A motor's front bearing sits in a bored boss and must not shift along the shaft. This part holds its outer ring in place. Take the ring's rear face as z = 0, positive toward the winding.

- Outer ring 47 mm across; the bearing's seal lies within 38.9 mm diameter and must not be touched.
- The boss face lies at z = -0.15, with three M3 threads on a 55 mm circle, 120° apart. Lips on the boss form a locating recess 68.3 mm across.
- A 26 mm shaft collar turns inside.
- Live end turns start at z = 5.3. Outside radius 34.7 mm, insulation starts at z = 2.9.
- It must hold 147 N of thrust toward the winding, without counting on the bearings' spring preload.
- Around 100 °C, inside a sealed motor.
- 30,000 a year.

A flat ring is enough: the thrust is only 49 N per screw. It is blanked from 3 mm S355 in a progressive die, then countersunk and zinc-plated.

The bore is 41 mm. It covers the bearing's outer ring by 3 mm all round, stays clear of the seal and leaves the shaft collar free. The outside is 68 mm, which drops into the 68.3 mm recess and centres the plate, and stays inside the insulation.

Since the boss lies 0.15 mm below the bearing ring, the plate meets the ring first and the screws clamp it.

Raised screw heads would stand toward the live end turns. The three holes are therefore countersunk to 6.72 mm for flush M3 screws, and 2.3 mm remains between the plate and the winding.

The part in FreeCAD (millimetres):

```python
"""Bearing retainer."""

import math
import FreeCAD as App
import Part
from FreeCAD import Vector

RETAINER_D = 68
RETAINER_THICK = 3
RETAINER_CIRCLE = 55
SUNK_HEAD_D = 6.72
FRONT_RELIEF_D = 41
CLEARANCE = {2.5: 2.9, 3: 3.4, 4: 4.5}


def polar(radius, angle):
    return radius * math.cos(math.radians(angle)), radius * math.sin(math.radians(angle))


def pattern(radius, first, count):
    return [polar(radius, first + 360 / count * k) for k in range(count)]


RETAINER_SCREWS = pattern(RETAINER_CIRCLE / 2, 90, 3)

retainer = Part.makeCylinder(RETAINER_D / 2, RETAINER_THICK)
retainer = retainer.cut(Part.makeCylinder(FRONT_RELIEF_D / 2, RETAINER_THICK))
for x, y in RETAINER_SCREWS:
    hole = Part.makeCylinder(CLEARANCE[3] / 2, RETAINER_THICK, Vector(x, y, 0))
    # 90 degree countersink: as deep as its radius
    sink = Part.makeCone(SUNK_HEAD_D / 2, 0, SUNK_HEAD_D / 2,
                         Vector(x, y, RETAINER_THICK), Vector(0, 0, -1))
    retainer = retainer.cut(hole).cut(sink)

result = retainer
Part.show(result)
```
